- Carries a solenoid plunger's 4.2 mm downward stroke to a breaker's trip parts.
- Datum: the steel plunger's lower face at rest, on its axis. The plunger has a hole 1.55 mm in diameter and 4 deep, in which the part must stay.
- On its way down it passes a return spring, 2.2 mm inside, then the steel core's 1.8 mm bore, down to 10.3 mm. It is fitted from below, the plunger from above.
- Leakage pole: a release lever, top 16.62 mm down, must move at once. It begins 1 mm to one side of the axis and is centred 1.6 in front.
- Short-circuit pole: a trip lever, top 18.3 down, begins 1 mm to the other side. The live contact arm, about 20 down, is knocked open last, against 15 N x 4.2 / 5.2 = 12 N plus the blow.
- A copper strip stands 2.85 behind the axis.
- 400,000 a year, two per breaker.

It touches a live contact arm at one end and a steel plunger at the other, so it must insulate. It also crosses the magnetic gap, where a steel rod would carry flux past the plunger's face. Glass-filled polyamide, injection moulded, suits both.

- **Shank:** 1.6 mm, with 0.1 mm all round in the core's bore. 12 N over 1.45 mm², between the barbs, is 8 MPa, before the blow.
- **Head:** 4.8 mm in diameter. Both levers begin 1 mm off the axis, so the bare shank, 0.8 mm in radius, would miss them. The copper strip limits the head; 0.45 mm remains.
- **Length:** 20.6 mm, 4 of it in the plunger. The head then rests 0.02 mm above the release lever, and runs 1.7 mm free before the trip lever, so the plunger is moving when it strikes.
- **Barbs:** the head can't pass the core, so the shank is pushed into the plunger from below. Three rings of 1.64 mm, tapered toward the end, grip in the 1.55 mm hole.

The part in build123d (millimetres):

```python
"""Striker. z = 0 is the head's lower face and z points up; the plunger's lower face at rest is at z = 16.6.

YOKE_LOW, STRIKER_Y and PLUNGER_Y are heights above the breaker's bottom.
"""

import math
from build123d import *

YOKE_LOW = 57
CORE_H = 4.6
STROKE = 4.2
PLUNGER_HOLE = 4
STRIKER_D = 1.6
STRIKER_HEAD = 4.8
STRIKER_Y = 49.2
PLUNGER_Y = YOKE_LOW + CORE_H + STROKE


def line(corners, close=False):
    """Straight lines through the corners; a third number rounds its corner."""
    points = [c if isinstance(c, Vector) else Vector(*c[:2]) for c in corners]
    radii = [c[2] if isinstance(c, tuple) and len(c) > 2 else 0 for c in corners]
    return rounded(points, radii, close)


def rounded(points, radii, close=False):
    stops = []
    for before, here, after, radius in zip([points[-1], *points], points, [*points[1:], points[0]], radii):
        back, on = (before - here).normalized(), (after - here).normalized()
        half = math.radians(back.get_angle(on)) / 2
        reach = radius and radius / math.tan(half)
        crown = radius and here + (back + on).normalized() * (radius / math.sin(half) - radius)
        stops.append((here + back * reach, crown, here + on * reach))
    edges = []
    for (start, crown, end), following in zip(stops, stops[1:] + stops[:close]):
        if crown:
            edges.append(Edge.make_three_point_arc(start, crown, end))
        edges.append(Edge.make_line(end, following[0]))
    return Wire(edges)


def profile(corners):
    face = Face(line(corners, close=True))
    return face if face.normal_at().Z > 0 else -face


def turning(section):
    """A round piece about z, from its half section in (radius, z)."""
    return Solid.revolve(Plane.XZ * profile(section), 360, Axis.Z)


r, top = STRIKER_D / 2, PLUNGER_Y + PLUNGER_HOLE - STRIKER_Y
with BuildPart() as striker:
    barbs = [corner for z in (top - 3.6, top - 2.4, top - 1.2) for corner in ((r + 0.02, z), (r + 0.02, z + 0.6), (r - 0.12, z + 1.2))]
    add(turning([(0, 0), (STRIKER_HEAD / 2, 0), (STRIKER_HEAD / 2, 1.2), (r, 1.6), (r, top - 4.5), (r - 0.12, top - 3.6), *barbs, (0, top)]))

result = striker.part
```
